This shaft carries a belt drive into a robot's wrist, where a mitre gear turns the motion through 90°. Distances run outwards from the point where the two gear axes meet. The gear has an 8 mm bore and its back face at 22 mm. Two 10 x 22 x 6 ball bearings occupy 24 to 30 and 54 to 60 mm. A 2 mm spacer follows, then a 24-tooth pulley of 10 mm bore, centred at 76 mm, with its hub from 62 mm. Gear and pulley each have a 3 mm keyway and, square to it, an M4 set screw, at 18.5 and 65.8 mm. Peak torque is 1.9 N m at 3,300 rpm, with about 200 N of belt pull. Build 300 a year.

The belt pulls 19 mm outside the outer bearing's middle: 200 N x 19 mm = 3.8 N m, or about 39 MPa on 10 mm. Torsion in the 8 mm end is about 19 MPa on the full round. Both are low, but the load reverses and the keyseats raise stress, so the shaft is turned from 42CrMo4.

A 13 mm collar from 22 to 24 mm parts the gear from the inner bearing and locates both. The bearing length is 10.01 mm, a light press. Beyond 61 mm it drops to 9.98 mm, so the pulley slides on by hand and the outer bearing reaches its seat without scraping. The gear's end is 7.98 mm.

Keys carry the torque. Their seats are 1.8 mm deep and 8 mm long. At 90° to them, two flats 0.8 mm deep take the set screws, which only hold gear and pulley endwise; any burr stays below the round, so both still pull off. The shaft runs from 11 to 82 mm.

CAD program (CadQuery, mm):

```python
"""Cross shaft."""

import cadquery as cq

LEAD = 0.5  # lead-in chamfer of seats and spigots


def rim(r, z0, z1, c=LEAD):
    """Profile corners up the outside of a round, chamfered at both ends."""
    return [(r - c, z0), (r, z0 + c), (r, z1 - c), (r - c, z1)]


FLAT = 0.8  # depth of a shaft's flat under a set screw
WRIST_KEYS = {3: (8, 1.8)}  # DIN 6885 keys, by width: length, depth in the shaft


def keyseat(width, shaft, z):
    """The keys of the wrist's drives lie toward +y, square to the set screws."""
    length, depth = WRIST_KEYS[width]
    return cq.Workplane("ZX", origin=(0, shaft / 2 - depth, z)).slot2D(length, width).extrude(width)


MOTOR_SEAT = 51
BELT_PLANE = 25  # from the motor's face
PULLEY_SCREW = 10.2
SHAFT_BEARING = (10, 22, 6)  # 6900
HUB_ENDS = (24, 60)
MITRE = dict(back=22, bore=8, screw=18.5)
SHAFT_TIP, SHAFT_COLLAR, CROSS_SHAFT_END = 11, 13, 82
GEAR_STUB = [
    (0, SHAFT_TIP),
    *rim(MITRE["bore"] / 2 - 0.01, SHAFT_TIP, 0)[:2],
    (MITRE["bore"] / 2 - 0.01, MITRE["back"]),
    (SHAFT_COLLAR / 2, MITRE["back"]),
]
CROSS_SHAFT = [
    *GEAR_STUB,
    (SHAFT_COLLAR / 2, HUB_ENDS[0]),
    (SHAFT_BEARING[0] / 2 + 0.005, HUB_ENDS[0]),
    (SHAFT_BEARING[0] / 2 + 0.005, HUB_ENDS[1]),
    (SHAFT_BEARING[0] / 2 - 0.01, HUB_ENDS[1] + 1),
    *rim(SHAFT_BEARING[0] / 2 - 0.01, 0, CROSS_SHAFT_END)[2:],
    (0, CROSS_SHAFT_END),
]
GEAR_FLAT = (MITRE["bore"] / 2 - FLAT, MITRE["screw"] - 2.5, MITRE["screw"] + 2.5)  # height, from, to
PULLEY_FLAT = (
    SHAFT_BEARING[0] / 2 - FLAT,
    MOTOR_SEAT + BELT_PLANE - PULLEY_SCREW - 2.5,
    MOTOR_SEAT + BELT_PLANE - PULLEY_SCREW + 2.5,
)
GEAR_KEY, PULLEY_KEY = (3, MITRE["bore"], 16.5), (3, SHAFT_BEARING[0], MOTOR_SEAT + BELT_PLANE)  # stock gears with an 8 bore have a 3 keyway, to JIS B 1301

shaft = cq.Workplane("XZ").polyline(CROSS_SHAFT).close().revolve(360, (0, 0, 0), (0, 1, 0))
for x, z0, z1 in (GEAR_FLAT, PULLEY_FLAT):
    shaft = shaft.cut(cq.Workplane("YZ", origin=(x, 0, (z0 + z1) / 2)).rect(12, z1 - z0).extrude(3))
shaft = shaft.cut(keyseat(*GEAR_KEY)).cut(keyseat(*PULLEY_KEY))

result = shaft
```
